Three silicone-insulated leads, about 3 mm thick, leave a generator's aluminium case through one 14 mm hole in a wall 3.5 mm thick. The piece wanted here must seal the hole and each lead against spray and dust, grip the leads, and stay put outdoors for years. It is fitted from outside, after the leads have been fed through the hole and before their terminals are crimped on; the case stands 12 mm off a flat bracket, and 10,000 are needed a year.

EPDM stands weather and ozone, and it is soft enough to snap through the hole. The grommet slides up the bare lead ends and is pushed home from outside, so it needs no slit that could leak.

An 18 mm flange, 1.5 mm thick, stops it against the wall and takes little of the 12 mm behind the case. The waist is 3.5 mm long, to match the wall, and 14.3 mm across. Squeezed into the 14 mm hole, it closes the three 2.9 mm lead holes on their leads. Inside the wall, a 16 mm barb holds it; its tapered nose, 13.3 mm across at the tip, finds the hole.

The lead holes lie in a row 4 mm apart, with 1.1 mm of rubber between them. The piece is compression moulded and parted at the flange, and the barb is small enough to strip out of its half of the mould.

CAD program (CadQuery, mm):

```python
"""Grommet. Slid up the leads and then pushed home, which closes each hole on its lead; z = 0 is the housing's back."""

import cadquery as cq

WALL = 3.5
GROMMET_D = 14
PHASES = "UVW"
LEAD_HOLE, LEAD_PITCH = 2.9, 4
GROMMET_FLANGE, GROMMET_BARB, GROMMET_LIP, GROMMET_SQUEEZE = 18, 16, 1.5, 0.3

waist, top = (GROMMET_D + GROMMET_SQUEEZE) / 2, WALL + GROMMET_LIP
grommet = (
    cq.Workplane("XZ")
    .polyline([
        (0, -GROMMET_LIP), (GROMMET_FLANGE / 2, -GROMMET_LIP), (GROMMET_FLANGE / 2, 0), (waist, 0), (waist, WALL),
        (GROMMET_BARB / 2, WALL), (waist - 0.5, top), (0, top),
    ])
    .close()
    .revolve(360, (0, 0), (0, 1))
    .faces("<Z").edges().fillet(0.8)
    .copyWorkplane(cq.Workplane("XY", origin=(0, 0, top)))
    .rarray(1, LEAD_PITCH, 1, len(PHASES))
    .hole(LEAD_HOLE)
)

result = grommet
```
